Housing for the pendant socket on a robot cabinet's roof. Datum: the robot's turning axis on the roof, front towards -x, mm.

- A neck, Ø156, stands at the datum. The robot's shoulder sweeps 85 above the roof. The roof's front edge is at x -295, its sides at y ±175. The box stands on a 3 mm steel cover over the roof, which ends at x -262 and y ±172; heights count from the cover's top, 5.7 above the roof's sheet.
- A cable gland, Ø22, comes up at (-190, 0) and stands 16 high.
- M4 threads in the roof at x -235 and -135, y ±101, reached from above with the box closed.
- Front and rear are closed by 2 mm plates with four M4 screws each, 172 x 40 apart. The front one carries a socket with a 64 x 34 flange, the rear one a vent.
- Dust and splashes. 200 a year.

Every feature except the holes runs straight from front to back, so one profile can give them all: walls, feet and the corners that take the end plates' screws. 200 boxes need only 33 m of it a year, and a sawn length has no seams to weld or seal. Sheet metal would need bends, corner welds and nuts.

The profile is 6063-T6 with 3 mm walls, 184 wide and 52 high, which leaves 33 mm under the shoulder. Feet at both sides, 218 over all, put the roof screws outside the box, so it can stay closed.

It is cut 164 long and ends 13 mm short of the neck. A Ø25 hole in the floor passes the gland. The four corners are solid and are tapped M4 at each end. It is powder coated with the threads masked.

With the end plates bare on the sawn ends, and the floor's hole open to the gap under the box, dust and splashes would get in. So each plate is bedded in a bead of silicone sealant, which runs all round on the profile's end and passes inside the screws. Another bead lies round the Ø25 hole, between the floor and the cover below. The sealant is a neutral-curing one, as the acid from other kinds can corrode the socket's contacts. Whoever takes off a plate or the box has to cut the bead, and lay a new one afterwards.

The part in FreeCAD (millimetres):

```python
"""Top box. x = 0 is its front end, 255 in front of the robot's axis; z = 0 is its underside."""

import FreeCAD as App
import Part
from FreeCAD import Vector

PITCH = {2: 0.4, 3: 0.5, 4: 0.7, 5: 0.8, 6: 1, 8: 1.25, 10: 1.5, 12: 1.75, 16: 2}
CLEAR = {2: 2.4, 3: 3.4, 4: 4.5, 5: 5.5, 6: 6.6, 8: 9, 10: 11, 12: 13.5}
BOX_FRONT = -255
BOX_LONG = 164
BOX_W = 184
BOX_H = 52
BOX_WALL = 3
BOX_FOOT = 16


def grid(a, b):
    return [(x * a / 2, y * b / 2) for x in (-1, 1) for y in (-1, 1)]


UP = Vector(0, 0, 1)


def plain(places, along, d, depth):
    """Drilled holes."""
    return [Part.makeCylinder(d / 2, depth + 0.5, Vector(*p) - along * 0.5, along) for p in places]


def tapped(places, along, m, thread):
    """Tapped holes, drilled three pitches deeper than their thread."""
    pitch = PITCH[m]
    d = round(m - pitch + 0.01, 1)
    depth = thread + 3 * pitch
    tools = []
    for place in places:
        p = Vector(*place)
        tools += [
            Part.makeCylinder(m / 2, thread + 0.5, p - along * 0.5, along),
            Part.makeCylinder(d / 2, depth - thread, p + along * thread, along),
            Part.makeCone(d / 2, 0, 0.3 * d, p + along * depth, along),
        ]
    return tools


BOX_SCREWS = [(BOX_FRONT + BOX_LONG / 2 + x - 12, y) for x, y in grid(BOX_LONG - 64, BOX_W + BOX_FOOT + 2)]
BOX_PORTS = [(y, BOX_H / 2 + z) for y, z in grid(BOX_W - 12, BOX_H - 12)]
BOX_LEAD_X = -190


def box_section():
    """The top box's extrusion: outside and room, as (y, z)."""
    half, inner, boss = BOX_W / 2, BOX_W / 2 - BOX_WALL, 11
    outside = [(half + BOX_FOOT + 1, 0), (half + BOX_FOOT + 1, BOX_WALL), (half, BOX_WALL), (half, BOX_H - 2), (half - 2, BOX_H)]
    room = [(half - boss - 3, BOX_WALL), (half - boss, boss), (inner, boss + 3), (inner, BOX_H - boss - 3), (half - boss, BOX_H - boss), (half - boss - 3, BOX_H - BOX_WALL)]
    return [side + [(-y, z) for y, z in side[::-1]] for side in (outside, room)]


def box_holes():
    holes = []
    for x, along in ((0, 1), (BOX_LONG, -1)):
        holes += tapped([(x, y, z) for y, z in BOX_PORTS], Vector(along, 0, 0), 4, 10)
    holes += plain([(x - BOX_FRONT, y, 0) for x, y in BOX_SCREWS], UP, CLEAR[4], BOX_WALL + 1)
    holes += plain([(BOX_LEAD_X - BOX_FRONT, 0, 0)], UP, 25, BOX_WALL + 1)
    return holes


def extrusion(points):
    """A closed (y, z) outline, extruded over the box's length."""
    wire = Part.makePolygon([Vector(0, y, z) for y, z in points + points[:1]])
    return Part.Face(wire).extrude(Vector(BOX_LONG, 0, 0))


# Fitted with silicone sealant: on both ends under the plates, inside their screws, and under the floor round the lead's hole
outside, room = box_section()
box = extrusion(outside).cut(extrusion(room))
box = box.cut(box_holes())

result = box
Part.show(result)
```
